We need a ring that holds apart the outer rings of two angular contact bearings in a slow swivel, 60 a year.

Take the lower bearing's top face as datum. Both bearings are 25 x 47 x 12 mm with 0.6 mm corners, in one 47 mm H7 bore; the upper one starts at 11 mm. Their outer rings' end faces begin at 40.4 mm diameter, with shields inside that.

A second spacing piece, 11 mm long, sits between the inner rings. It turns with the shaft at 10 rpm, measures 40.8 mm across from 2 to 9 mm, and can lie 0.1 mm off centre. The bearings are a matched pair, so their preload is right only if both pieces have the same length. Screws clamp the outer rings with up to 6 kN. The place is dry and enclosed.

Equal length matters most here: any difference from the inner piece goes straight into the preload. I turn the ring from 303 stainless tube and grind it on one table with its partner, so both come out at the same 11 mm.

The outside is 46.8 mm, which slides into the 47 mm bore and leaves centring to the bearings. The bore is 42 mm. That clears the turning 40.8 mm collar by 0.6 mm a side, and by 0.4 mm with both pieces pushed off centre, before tolerances.

All four edges have 0.3 mm chamfers, so no burr lifts a ground face. Contact with the bearing rings runs from 42.6 to 45.8 mm diameter, 222 mm². The 6 kN clamp gives 27 MPa, low for this steel. Stainless needs no coating, which would spoil the ground length.

CAD program (CadQuery, mm):

```python
"""Outer spacer."""

import cadquery as cq

BEARING_TOP = 65
SWIVEL_BEARING = (25, 47, 12)  # 7005, a matched pair back to back: between equal spacers, a nut on the shaft clamps the inner rings and gives it the maker's preload
LIP_D = 42
LOWER_BEARING_Z = 30
UPPER_BEARING_Z = BEARING_TOP - SWIVEL_BEARING[2]
SPACER_Z = LOWER_BEARING_Z + SWIVEL_BEARING[2]
SPACER_L = UPPER_BEARING_Z - SPACER_Z
SLEEVE_EDGE = 0.3


def sleeve(inside, outside, length):
    return (
        cq.Workplane("XY")
        .circle(outside / 2)
        .circle(inside / 2)
        .extrude(length)
        .edges("%CIRCLE")
        .chamfer(SLEEVE_EDGE)
    )


OUTER_SPACER = (LIP_D, SWIVEL_BEARING[1] - 0.2, SPACER_L)

result = sleeve(*OUTER_SPACER)
```
